Lower half of a palm-sized caged flying toy, carrying its drives and electronics. Millimetres; z from the floor, x and y from the centre.
1. Upright motors, 6x15, at radius 33 on the diagonals, rear ends at z 2.8, leads below.
2. Cell 20x27x7 under a 30x27x0.8 board, underside z 14.5, 1.4 holes at (11.1,-12) and (-11.1,12).
3. Through the belly: 5.25 emitter (13.15,-5), 3.0 receiver (-13.15,5), 2.5x7.5 socket (-13.15,-5).
4. Switch knob 1.6x2, travel 2, at (17.6,4.7,12.3). Lamp board 3.4x9.9 across the 45° diagonal, radius 27, underside z 14.5, 7.2 of its length on the +x side.
5. Sensor tubes, 6.4 round, along x at z 14.1, x 50.7 to 58 each side; behind each a tail, 4.8 narrowing to 2.4, sinks to z 12.3 at x 43.1; 20 N inward.
6. Body cover at z 15.3, with 8.1 collars round the motors; screws at radius 22 on the diagonals, in 3.0 bosses that reach down to z 13.4.
7. Upper cage at z 26.8, radius 55, 20 N down; at radius 52.1, screws at 39°, 141°, 219°, 321°, 1.1 holes at 5°, 85°, 175°, 275°.
8. No 12 mm ball may pass. 200,000 a year.

Everything mounts here, so I make it one ABS moulding: a single tool then sets all four motor axes. Tub and pods open upward and the cavity leaves downward, with the parting through the spokes, so no slide is needed.

Each pod has a 6.05 mm bore with three crush ribs that are 0.09 mm tight on the can. A strap under the pod carries the motor's rear and the foot, and a slit lets the leads out. The tub walls are 1 mm. Posts beside the cell carry the board, and two end in pegs for its holes.

The spokes on x and y are 3.4 mm wide with a 1.6 mm channel, which on x takes the sensor wires. Behind each tube the spoke drops to a shoulder that takes the 20 N push.

Three rings at radii 26.3, 37 and 45 mm close the underside. The widest gap, from the outer ring to the rim, is 10.9 mm, which stops the ball.

The model, in build123d:

```python
"""Lower cage."""

import math
from build123d import *

WALL = 1.0
DRAFT = 1.0
PLAY = 0.2  # all round a soldered part where it passes a moulded wall
RIM_R = 55.0
RIM_SEAM_Z = 26.8  # the upper cage stands on the lower one here
BODY_SEAM_Z = 15.3  # the cover stands on the lower cage here
ROTOR_R = 33.0
ROTOR_ANGLES = (45, 135, 225, 315)
MOTOR_D = 6.0
MOTOR_Z = 2.8
CRUSH = 0.09
FIXING_R = 52.1
RIM_SCREW_ANGLES = (39, 141, 219, 321)
RIM_PEG_ANGLES = (5, 85, 175, 275)
PILOT_D = 1.1
CLEAR_D = 1.6
RIM_SECTION = ((53.7, 24.9), (53.95, 25.5), (53.97, RIM_SEAM_Z), (RIM_R, RIM_SEAM_Z), (RIM_R, 25.2), (54.75, 24.9), (54.72, 22.9), (53.72, 22.9))
LUG_Z, LUG_D, PEG_L = 25.6, 3.4, 1.2
LOWER_RINGS = ((26.3, 12.8, 14.0), (37.0, 12.0, 13.8), (45.0, 14.6, 15.9))  # radius, bottom, top
RING_W = 1.0
GUARD_Z, GUARD_RAMP = 10.6, (15.0, 20.0)  # at front and back the middle ring reaches further down; it ramps there between these y
APRON_ANGLE, APRON_L, APRON_Z, APRON_R, APRON_T = -34, 14.0, 7.5, 3.5, 1.2  # a rounded apron hangs from the middle ring beside pod 4
SPOKE_UNDER = ((45, 14.4), (50.5, 17.2), (53.5, 20.2), (54.6, 23.2))
SPOKE_OVER = ((45, 16.6), (49.5, 18.8), (51.8, 21.4), (52.5, 24.0))
CHANNEL_FLOOR = ((45, 15.6), (50.0, 18.2), (52.7, 21.0), (53.4, 24.0))
SPOKE_KNEE_R, SPOKE_ROOT_R = 35.5, 12.0
ARM_SPOKE_W, ARM_SPOKE_Z = 1.8, 11.0
CHANNEL_SPOKE_W, CHANNEL_W = 3.4, 1.6
X_SPOKE = (12.95, 14.0, BODY_SEAM_Z)  # bottom, floor of the channel, top
Y_SPOKE = (12.2, 13.25, 14.2)
WIRE_DROP_R = 38.4  # the side emitter's wires leave the channel here and pass round the spoke's flank
PIP_D, PIP_Z = 1.1, 15.6  # an ejector pip stands on each y spoke, over the inner ring
WAIST_X, WAIST_Y, FLANK_X_R, FLANK_Y_R, ARM_END_R = 17.6, 15.1, 36.0, 27.0, 31.0
DECK_Z, DECK_PARTING_Z, DECK_TOP_Z = 12.4, 13.1, 13.4
ARM_SCREW_R = 22.0
FENCE_ALONG, FENCE_OFF, FENCE_T = (20.0, 23.5), 1.65, 0.9  # in each arm a fence keeps the leads in a trough beside the screw boss
TUB_L, TUB_W, TUB_WALL, TUB_CORNER_R, TUB_EDGE_R, BELLY_Z = 35.1, 30.1, WALL, 7.0, 2.2, 4.1
TUB_DRAFT = 0.6
TUB_RIB_COUNT, TUB_RIB_PITCH, TUB_RIB_H, TUB_RIB_TOP_Z = 5, 3.8, 0.3, 10.5
FLOOR_Z = BELLY_Z + TUB_WALL
POD_D, POD_END_Z = 8.1, 3.9
POD_BORE, POD_DRAFT_Z = 6.05, 4.6  # the bore opens from here up
CRUSH_RIB_R, CRUSH_RIB_Z, CRUSH_RIB_ANGLES = 0.45, 7.0, (0, 120, 240)
FOOT_D = 2.0
STRAP_W, STRAP_IN, STRAP_OUT, STRAP_Z, STRAP_R = 3.3, 4.15, 4.45, 0.9, 3.0
SLIT_W, SLIT_Z, LEDGE_R = 1.15, 1.85, 2.1  # the leads pass under the motor and rise in the slit
COVER_WALL = 0.9
COLLAR_D = POD_D
COLLAR_SEAT_R = ROTOR_R + COLLAR_D / 2 + PLAY  # a pod's spoke is level with the seam this far out, so that the collar sits flat
BOARD_T = 0.8
BOARD_Z = BODY_SEAM_Z - BOARD_T
POST_X = 11.1
POST_Y = 12.0
POST_W = 1.3
BOARD_PEG_D = 1.1
POSTS = [(sx * POST_X, sy * POST_Y) for sx in (1, -1) for sy in (1, -1)]
BOARD_PEGS = [(x, y) for x, y in POSTS if x * y < 0]
POST_L, SOCKET_POST_L = 2.8, 2.0
OPTIC_D = 3.0
SHROUD_L = 7.0
SHROUD_D = 5.8
NOSE_D = 5.25
MOUTH_X, TUBE_Z = 58.0, 14.1
SLEEVE_T = 0.3
SLEEVE_D = SHROUD_D + 2 * SLEEVE_T
SLEEVE_TAIL = ((SLEEVE_T, 0.7, 4.8), (2, 0.95, 4.5), (4, 1.3, 3.8), (6, 1.6, 3.0), (7.9, 1.8, 2.4))  # behind the shroud, droop, diameter
SADDLE_X, SHOULDER_Z = (47.5, 53.2), 15.3  # behind the shroud the saddle reaches down as a shoulder
BAY_X, BAY_Y = 13.15, 5.0  # the four places beside the cell
DOWN_EMITTER, RECEIVER = (BAY_X, -BAY_Y), (-BAY_X, BAY_Y)
SWITCH_AT = (12.7, 4.7)
SWITCH_H = 4.4
KNOB_W = 1.6
KNOB_H = 2.0
SWITCH_THROW = 2.0
KNOB_Z = BOARD_Z - SWITCH_H / 2
KNOB_NOTCH_W = KNOB_W + SWITCH_THROW + 4 * PLAY
USB_AT = (-BAY_X, -BAY_Y)
USB_W = 7.5
USB_H = 2.5
LAMP_BOARD_R = 27.0
LAMP_BOARD_W = 3.4
LAMP_BOARD_L = 9.9
LAMP_BOARD_OUT = 7.2
CORNERS = ((1, 1), (-1, 1), (-1, -1), (1, -1))  # toward rotors 1 to 4
UP = (Align.CENTER, Align.CENTER, Align.MIN)
DOWN = (Align.CENTER, Align.CENTER, Align.MAX)
OUTWARD = (Align.MIN, Align.CENTER)


def polar(radius, angle, z=0.0):
    return (radius * math.cos(math.radians(angle)), radius * math.sin(math.radians(angle)), z)


def around(radius, angles, z=0.0):
    """Places on a circle, each with its x pointing outward."""
    return [Location(polar(radius, a, z), a) for a in angles]


def turned(points):
    """A half section (radius, height), ready to be revolved about z."""
    with BuildSketch(Plane.XZ, mode=Mode.PRIVATE) as section:
        Polygon(*points, align=None)
    return section.sketch


def arm_sides(radius, z):
    """A place on each arm with its x pointing outward, and the sign of its y toward the nearer x spoke."""
    return [(place, -sx * sy) for place, (sx, sy) in zip(around(radius, ROTOR_ANGLES, z), CORNERS)]


def drafted_bar(width, *flank):
    """A bar along x; flank: heights, each with how far the sides stand out there."""
    with BuildPart(mode=Mode.PRIVATE) as bar:
        with BuildSketch(Plane.YZ):
            Polygon(*[(width / 2 + out, z) for z, out in flank], *[(-width / 2 - out, z) for z, out in reversed(flank)], align=None)
        extrude(amount=RIM_R)
    return bar.part


def fixing_plan(width, z, angles=RIM_SCREW_ANGLES + RIM_PEG_ANGLES):
    """The rim's fixings from above: each is round about its screw or peg and runs out into the rim."""
    with BuildSketch(Plane.XY.offset(z), mode=Mode.PRIVATE) as plan:
        with Locations(*around(FIXING_R, angles)):
            Circle(width / 2)
            Rectangle(RIM_R - FIXING_R - 0.6, width, align=OUTWARD)
    return plan.sketch


def star(inset, z):
    """The body from above: four arms between hollow flanks."""
    with BuildSketch(Plane.XY.offset(z), mode=Mode.PRIVATE) as plan:
        Circle(ARM_END_R + inset / 2)
        with PolarLocations(WAIST_X + FLANK_X_R, 2):
            Circle(FLANK_X_R + inset, mode=Mode.SUBTRACT)
        with PolarLocations(WAIST_Y + FLANK_Y_R, 2, 90):
            Circle(FLANK_Y_R + inset, mode=Mode.SUBTRACT)
    return plan.sketch


def spoke(width, root, bottom, top, level_r=SPOKE_KNEE_R):
    """A spoke along x that runs level from its root, its top as far as level_r, then sweeps up into the rim."""
    inner, outer = SPOKE_OVER[-1][0], SPOKE_UNDER[-1][0]
    with BuildPart(mode=Mode.PRIVATE) as part:
        with BuildSketch(Plane.XZ):
            with BuildLine():
                Spline((SPOKE_KNEE_R, bottom), *SPOKE_UNDER)
                Polyline(SPOKE_UNDER[-1], (outer, RIM_SEAM_Z), (inner + 0.1, RIM_SEAM_Z), SPOKE_OVER[-1])
                Spline((level_r, top), *SPOKE_OVER)
                Polyline((level_r, top), (root, top), (root, bottom), (SPOKE_KNEE_R, bottom))
            make_face()
        extrude(amount=width, both=True)
        add(drafted_bar(width, (bottom - 1, -0.06), (DECK_PARTING_Z, 0), (BODY_SEAM_Z + 0.5, 0), (RIM_SEAM_Z + 0.1, 0.2)), mode=Mode.INTERSECT)
    return part.part


def channel(floor, level_r):
    """The groove in a spoke along x: level as far as level_r, then up to the rim."""
    end_r, end_z = CHANNEL_FLOOR[-1]
    with BuildPart(mode=Mode.PRIVATE) as part:
        with BuildSketch(Plane.XZ):
            with BuildLine():
                Spline((level_r, floor), *CHANNEL_FLOOR)
                Polyline((end_r, end_z), (end_r + 0.1, RIM_SEAM_Z + 1), (SPOKE_ROOT_R, RIM_SEAM_Z + 1), (SPOKE_ROOT_R, floor), (level_r, floor))
            make_face()
        extrude(amount=CHANNEL_W, both=True)
        add(drafted_bar(CHANNEL_W, (GUARD_Z, 0), (BODY_SEAM_Z + 0.5, 0), (RIM_SEAM_Z + 2, 0.2)), mode=Mode.INTERSECT)
    return part.part


def channels():
    grooves = {0: channel(X_SPOKE[1], WIRE_DROP_R), 90: channel(Y_SPOKE[1], SPOKE_KNEE_R)}
    return [place * groove for angle, groove in grooves.items() for place in around(0, (angle, angle + 180))]


def guard_rings():
    with BuildPart(mode=Mode.PRIVATE) as rings:
        with BuildSketch(Plane.XZ) as section:
            radius, _, top = LOWER_RINGS[1]
            with Locations((radius, top)):
                Trapezoid(RING_W + 0.06, top - GUARD_Z, 90 - DRAFT, rotation=180, align=(Align.CENTER, Align.MIN))
            for radius, bottom, top in LOWER_RINGS[::2]:
                with Locations((radius, top)):
                    Rectangle(RING_W, top - bottom, align=(Align.CENTER, Align.MAX))
            fillet(section.vertices(), 0.35)
        revolve(axis=Axis.Z)
        with BuildSketch(Plane.YZ):
            near, far = GUARD_RAMP
            Polygon((-far, GUARD_Z - 0.1), (far, GUARD_Z - 0.1), (near, LOWER_RINGS[1][1]), (-near, LOWER_RINGS[1][1]), align=None)
        extrude(amount=RIM_R, both=True, mode=Mode.SUBTRACT)
    return rings.part


def apron():
    with BuildPart(mode=Mode.PRIVATE) as part:
        depth = DECK_PARTING_Z - APRON_Z
        with BuildSketch(Plane.XZ):
            with Locations((LOWER_RINGS[1][0], DECK_PARTING_Z)):
                Trapezoid(APRON_T, depth + 0.5, 90 - DRAFT, rotation=180, align=(Align.CENTER, Align.MIN))
        revolve(axis=Axis.Z)
        with BuildSketch(Plane.YZ.rotated((0, 0, APRON_ANGLE))):
            with Locations((0, APRON_Z)):
                RectangleRounded(APRON_L, 2 * depth, APRON_R, align=(Align.CENTER, Align.MIN))
        extrude(amount=RIM_R, mode=Mode.INTERSECT)
    return part.part


def tub(inset):
    """The battery tub under the deck; inset by a wall, the room in it."""
    top, bottom = (DECK_TOP_Z, FLOOR_Z) if inset else (DECK_Z, BELLY_Z)
    with BuildPart(mode=Mode.PRIVATE) as part:
        with BuildSketch(Plane.XY.offset(top)):
            RectangleRounded(TUB_L - 2 * inset, TUB_W - 2 * inset, TUB_CORNER_R - inset)
        extrude(amount=bottom - top, taper=TUB_DRAFT)
        fillet(part.faces().sort_by(Axis.Z)[0].edges(), TUB_EDGE_R - inset)
    return part.part


def blade_down(inward, outward, width, top, bottom, radius, draft):
    """A drafted blade along x with rounded lower corners: the strap round a pod, and the slit in it."""
    with BuildPart(mode=Mode.PRIVATE) as part:
        with BuildSketch(Plane.XY.offset(top)):
            with Locations((-inward, 0)):
                Rectangle(inward + outward, width, align=OUTWARD)
        extrude(amount=bottom - top, taper=draft)
        fillet(part.edges().group_by(Axis.Z)[0].filter_by(Axis.Y), radius)
    return part.part


def pod():
    """A motor pod about the motor's axis: a tube, a strap under its open end, and a foot."""
    r = POD_D / 2
    with BuildPart(mode=Mode.PRIVATE) as part:
        revolve(turned([(0, POD_END_Z), (r - 0.11, POD_END_Z), (r, DECK_PARTING_Z), (r - 0.04, BODY_SEAM_Z), (0, BODY_SEAM_Z)]), Axis.Z)
        fillet(part.edges().filter_by(GeomType.CIRCLE).sort_by(Axis.Z)[0], 0.6)
        with BuildPart(mode=Mode.PRIVATE) as strap:
            with Locations((0, 0, STRAP_Z)):
                Cone(STRAP_OUT - 0.12, STRAP_OUT, DECK_Z + 0.3 - STRAP_Z, align=UP)
            fillet(strap.edges().sort_by(Axis.Z)[0], STRAP_R)
            add(blade_down(STRAP_IN, STRAP_OUT + 1, STRAP_W, DECK_Z + 1, 0, 0.3, DRAFT * 0.6), mode=Mode.INTERSECT)
        add(strap.part)
        with BuildPart(mode=Mode.PRIVATE) as foot:
            Cone(FOOT_D / 2, FOOT_D / 2 + 0.05, STRAP_Z + 0.3, align=UP)
            fillet(foot.edges().sort_by(Axis.Z)[0], 0.4)
        add(foot.part)
    return part.part


def pod_bore():
    """The motor's seat with its ribs and lead-in, the room under it, and the slit for its leads."""
    r = POD_BORE / 2
    with BuildPart(mode=Mode.PRIVATE) as part:
        revolve(turned([(0, SLIT_Z), (LEDGE_R - 0.5, SLIT_Z), (LEDGE_R, MOTOR_Z), (r, MOTOR_Z), (r, POD_DRAFT_Z), (r + 0.1, BODY_SEAM_Z - 0.3), (r + 0.15, BODY_SEAM_Z), (0, BODY_SEAM_Z)]), Axis.Z)
        with Locations(*around((MOTOR_D - CRUSH) / 2 + CRUSH_RIB_R, CRUSH_RIB_ANGLES, CRUSH_RIB_Z)):
            Cylinder(CRUSH_RIB_R, CRUSH_RIB_Z - MOTOR_Z, align=DOWN, mode=Mode.SUBTRACT)
            Cone(CRUSH_RIB_R, 0.1, 1, align=UP, mode=Mode.SUBTRACT)
        add(blade_down(STRAP_IN + 0.4, 0, SLIT_W + 0.2, DECK_TOP_Z + 0.3, SLIT_Z, 0.3, DRAFT * 0.55))
    return part.part


def side_tube_room():
    """The outside of a side tube's sleeve, as the saddle under the +x spoke receives it."""
    with BuildPart(mode=Mode.PRIVATE) as part:
        with Locations((MOUTH_X - SHROUD_L, 0, TUBE_Z)):
            add(sleeve_tail(0))
        with Locations((MOUTH_X, 0, TUBE_Z)):
            Cylinder(SLEEVE_D / 2, SHROUD_L + SLEEVE_T, rotation=(0, 90, 0), align=DOWN)
    return part.part


def side_spoke():
    """The +x spoke, without its channel. A knock on the side tube goes into the shoulder of its saddle."""
    rear, front = SADDLE_X
    with BuildPart(mode=Mode.PRIVATE) as part:
        add(spoke(CHANNEL_SPOKE_W, SPOKE_ROOT_R, X_SPOKE[0], X_SPOKE[2]))
        with BuildSketch(Plane.XZ):
            Polygon((rear, SHOULDER_Z), (front - 0.1, SHOULDER_Z), (front + 0.9, SPOKE_UNDER[-1][1] - 1), (SPOKE_OVER[2][0] + 0.8, SPOKE_OVER[2][1]), SPOKE_UNDER[1], (rear, SHOULDER_Z + 1), align=None)
        extrude(amount=CHANNEL_SPOKE_W / 2, both=True)
        add(side_tube_room(), mode=Mode.SUBTRACT)
    return part.part


def knob_notch():
    """The gap in the tub's wall that the switch's knob drops into."""
    with BuildPart(mode=Mode.PRIVATE) as part:
        with BuildSketch(Plane.XY.offset(KNOB_Z - KNOB_H / 2 - 0.3)):
            with Locations((WAIST_X, SWITCH_AT[1])):
                Rectangle(3, KNOB_NOTCH_W)
        extrude(amount=6, taper=-DRAFT)
    return part.part


def lamp_board_place(z):
    """The outer end of the status lamp's board, which lies across arm 1."""
    return Rot(0, 0, ROTOR_ANGLES[0]) * Pos(LAMP_BOARD_R, -LAMP_BOARD_OUT, z)


def board_posts():
    """Middle and length of the posts under the board: one at each corner, and one that takes the charging plug's pull."""
    return [*((x, y + math.copysign((POST_L - POST_W) / 2, y), POST_L) for x, y in POSTS), (-POST_X, USB_AT[1], SOCKET_POST_L)]


def sleeve_tail(inset):
    with BuildPart(mode=Mode.PRIVATE) as tail:
        for behind, droop, d in SLEEVE_TAIL:
            with BuildSketch(Plane.YZ.offset(-behind)):
                with Locations((0, -droop)):
                    Circle(d / 2 - inset)
        loft()
    return tail.part


with BuildPart() as cage:
    revolve(turned(RIM_SECTION), Axis.Z)
    # spokes: channels on the axes, plain ones from the pods
    with PolarLocations(0, 2):
        add(side_spoke())
    with PolarLocations(0, 2, 90):
        add(spoke(CHANNEL_SPOKE_W, SPOKE_ROOT_R, Y_SPOKE[0], Y_SPOKE[2]))
    with Locations(*around(0, ROTOR_ANGLES)):
        add(spoke(ARM_SPOKE_W, ROTOR_R, ARM_SPOKE_Z, BODY_SEAM_Z, COLLAR_SEAT_R))
    add([guard_rings(), apron()])
    # deck, tub and pods, then the rooms in them
    extrude(star(0, DECK_Z), amount=BODY_SEAM_Z - DECK_Z)
    add(tub(0))
    with Locations(*around(ROTOR_R, ROTOR_ANGLES)):
        add(pod())
    extrude(star(COVER_WALL, DECK_TOP_Z), amount=BODY_SEAM_Z, mode=Mode.SUBTRACT)
    add([tub(TUB_WALL), knob_notch()], mode=Mode.SUBTRACT)
    with Locations(*around(ROTOR_R, ROTOR_ANGLES)):
        add(pod_bore(), mode=Mode.SUBTRACT)
    add(channels(), mode=Mode.SUBTRACT)
    with Locations(*around(LOWER_RINGS[0][0], (90, 270), Y_SPOKE[1])):
        Box(PIP_D + 0.1, CHANNEL_W + 0.2, Y_SPOKE[2] - Y_SPOKE[1], align=UP)
        Cone(PIP_D / 2, PIP_D / 2 - 0.05, PIP_Z - Y_SPOKE[1], align=UP)
    # posts that box the cell in and carry the board
    with BuildSketch(Plane.XY.offset(BOARD_Z)):
        for x, y, length in board_posts():
            with Locations((x, y)):
                Rectangle(POST_W, length)
    extrude(amount=FLOOR_Z - 0.1 - BOARD_Z, taper=-DRAFT / 2)
    with Locations(*[(x, y, BOARD_Z) for x, y in BOARD_PEGS]):
        Cone(BOARD_PEG_D / 2, BOARD_PEG_D / 2 - 0.04, BOARD_T - 0.1, align=UP)
    # ribs on the wall that the knob's notch weakens
    with BuildSketch(Plane.XY.offset(TUB_RIB_TOP_Z)):
        with Locations((TUB_L / 2 - TUB_WALL, 0)), GridLocations(0, TUB_RIB_PITCH, 1, TUB_RIB_COUNT):
            Rectangle(2 * TUB_RIB_H, WALL)
    extrude(amount=FLOOR_Z + 0.2 - TUB_RIB_TOP_Z, taper=-TUB_DRAFT)
    # the belly is shut but for the downward emitter, the receiver and the charging socket
    with BuildSketch(Plane.XY.offset(BELLY_Z)):
        with Locations(DOWN_EMITTER):
            Circle(NOSE_D / 2 + PLAY)
        with Locations(RECEIVER):
            Circle(OPTIC_D / 2 + PLAY)
        with Locations(USB_AT):
            RectangleRounded(USB_H + 2 * PLAY, USB_W + 2 * PLAY, PLAY)
    extrude(amount=FLOOR_Z + 0.5 - BELLY_Z, mode=Mode.SUBTRACT)
    # in each arm, the hole for the cover's screw and the fence for the leads
    with Locations(*around(ARM_SCREW_R, ROTOR_ANGLES, DECK_Z)):
        Cylinder(CLEAR_D / 2, DECK_TOP_Z - DECK_Z, align=UP, mode=Mode.SUBTRACT)
    with Locations(*[place * Pos(0, side * (FENCE_OFF + FENCE_T / 2)) for place, side in arm_sides(sum(FENCE_ALONG) / 2, DECK_TOP_Z)]):
        Box(FENCE_ALONG[1] - FENCE_ALONG[0], FENCE_T, BODY_SEAM_Z - DECK_TOP_Z, align=UP)
    # seat of the status lamp's board, with a notch for its wires
    with Locations(lamp_board_place(BOARD_Z)):
        Box(LAMP_BOARD_W + 0.2, LAMP_BOARD_L + 1, 2, align=(Align.CENTER, Align.MIN, Align.MIN), mode=Mode.SUBTRACT)
    with Locations(lamp_board_place(DECK_TOP_Z)):
        Box(LAMP_BOARD_W / 2, LAMP_BOARD_OUT, 2, align=(Align.CENTER, Align.MIN, Align.MIN), mode=Mode.SUBTRACT)
    # lugs for the upper cage: four take a screw, four carry a peg
    extrude(fixing_plan(LUG_D, LUG_Z), amount=RIM_SEAM_Z - LUG_Z)
    with Locations(*around(FIXING_R, RIM_SCREW_ANGLES, LUG_Z)):
        Cylinder(CLEAR_D / 2, RIM_SEAM_Z - LUG_Z, align=UP, mode=Mode.SUBTRACT)
    with Locations(*around(FIXING_R, RIM_PEG_ANGLES, RIM_SEAM_Z)):
        Cone(PILOT_D / 2 - 0.02, PILOT_D / 2 - 0.04, PEG_L, align=UP)

result = cage.part
```
